The user sets roller pressure with this screw, by finger and thumb.

It runs down through an M8 thread in a lever's boss, 11.5 mm thick. Take the boss's top face as datum. The crown of an arched leaf spring lies 14.5 mm below it when unloaded. The spring is 1.5 mm thick, has a 4.5 mm hole at its crown, and pushes back with 19 N/mm. The screw should be able to press it 6.5 mm and no further. Below the spring, an iron carrier begins 28 mm under the datum and must not be touched.

When the machine is opened, the boss rises 3.6 mm from the spring and tilts 5 degrees. The spring must not get loose then, even at the lightest setting. The setting must hold by itself. 3,000 a year.

The length under the head does the limiting. At 21 mm, the head lands on the boss when the spring is pressed 21 − 14.5 = 6.5 mm, at 124 N. One turn of the M8 thread changes the load by 1.25 × 19 = 24 N, and the shallow thread locks itself under the spring.

Below the thread is a tapered tip, 4 mm thick at its root and 2.4 mm at its end. It goes through the spring's hole while the flat shoulder round it presses the crown. The tip is 5.5 mm long, so it still reaches through the 1.5 mm spring after the boss has risen 3.6 mm, and the taper leaves room to tilt. Fully down, it ends 26.5 mm below the datum, clear of the carrier.

The screw is turned from free-cutting steel bar and blackened. Its head is 20 mm across, with two rims for the fingers and a cove between them. A relief behind the thread lets the head seat.

The model, in CadQuery:

```python
"""Pressure screw."""

import cadquery as cq

M5 = 5
M8 = 8
PITCH = {5: 0.8, 6: 1, 8: 1.25}
PRESSURE_LENGTH = 21
PRESSURE_TIP = 5.5
COVE = 2
RELIEF = {M5: (3.8, 2), M8: (6.2, 2.5)}  # diameter and width behind a thread
PRESSURE_KNOB = [(0, 0), (9.5, 0), (9.5, 4), (10, 4), (10, 9.5), (0, 9.5)]
KNOB_FILLETS = (0.6, 0.8)  # bottom and top rim
PRESSURE_NECK = (16, 3.3)


def turned(corners):
    return cq.Workplane("XZ").polyline(corners).close().revolve(360, (0, 0), (0, 1))


def threaded(d, length):
    """A screw's shank below Z = 0, with its relief and a lead-in."""
    (neck, width), point = RELIEF[d], 0.7 * PITCH[d]
    return turned([
        (0, 0),
        (neck / 2, 0),
        (neck / 2, -width),
        (d / 2, -width),
        (d / 2, point - length),
        (d / 2 - point, -length),
        (0, -length),
    ])


def knob_screw(head, fillets, neck, d, length):
    knob = (
        turned(head)
        .faces("<Z").edges("%CIRCLE").fillet(fillets[0])
        .faces(">Z").edges("%CIRCLE").fillet(fillets[1])
    )
    cove = (
        cq.Workplane("XZ")
        .pushPoints([(neck[0] / 2 + 5, neck[1])])
        .slot2D(10, COVE)
        .revolve(360, (0, 0), (0, 1))
    )
    return knob.union(threaded(d, length)).cut(cove)


# the tip keeps the spring in its place
tip = turned([
    (0, -PRESSURE_LENGTH),
    (2, -PRESSURE_LENGTH),
    (1.2, -PRESSURE_LENGTH - PRESSURE_TIP),
    (0, -PRESSURE_LENGTH - PRESSURE_TIP),
])

result = knob_screw(PRESSURE_KNOB, KNOB_FILLETS, PRESSURE_NECK, M8, PRESSURE_LENGTH).union(tip)
```
